Technicians reach a robot's battery and plugs through an opening in its deck. This part closes it and hides the four screws that hold the shelf tower on.

Positions from the deck's centre, x across, y towards the rear:
- Opening in an 8 mm aluminium deck plate: x = ±110, y = -198 to 242.
- Screw heads, 18 mm across and flush: x = ±98 at y = -222, and x = ±150 at y = 210.
- Round it lies a 3 mm white ABS cover, on the same plate, whose cut-out is made to suit. The two should look like one surface.
- The lowest shelf is 24 mm above the plate and is taken out first.
- No load; 30 K of warming; 400 a year.

Nothing rests on it, and it should match its surroundings, so it is a flat piece of the same 3 mm white ABS as the cover. That puts both tops level. It is cut on a CNC router, which needs no tool of its own for this part. A laser would melt and brown the white edge, and burning ABS gives off hydrogen cyanide.

The size follows from what it hides. The rear screws reach x = 159 and the opening y = 242, so 334 x 504 mm covers them with 8 and 10 mm to spare. The long sides rest on 57 mm of plate.

Two M4 screws at x = ±140, halfway along, are enough for a flat unloaded sheet and quick to undo. Their holes are 5.5 mm, because ABS outgrows the aluminium: 140 x 67e-6 x 30 = 0.3 mm at each screw. The cover round it is ABS too and grows alike. The corners have a 15 mm radius.

The part in build123d (millimetres):

```python
"""Deck hatch. It covers the service opening and the four screws that hold the tower on."""

from build123d import *

OPENING_R = 15
COVER_T = 3
SKIRT_SCREW_HOLE = 5.5  # room for the plastic to grow
DECK_HATCH_W = 334
DECK_HATCH_L = 504
DECK_HATCH_SCREW_X = 140
CUT = Mode.SUBTRACT
DECK_HATCH_SCREWS = [(-DECK_HATCH_SCREW_X, 0), (DECK_HATCH_SCREW_X, 0)]


def holes(points, d):
    with BuildSketch() as sketch:
        with Locations(*points):
            Circle(d / 2)
    return sketch.sketch


def slab(w, length, r, t):
    with BuildPart() as part:
        with BuildSketch():
            RectangleRounded(w, length, r)
        extrude(amount=t)
    return part.part


with BuildPart() as part:
    add(slab(DECK_HATCH_W, DECK_HATCH_L, OPENING_R, COVER_T))
    extrude(holes(DECK_HATCH_SCREWS, SKIRT_SCREW_HOLE), COVER_T, mode=CUT)

result = part.part
```
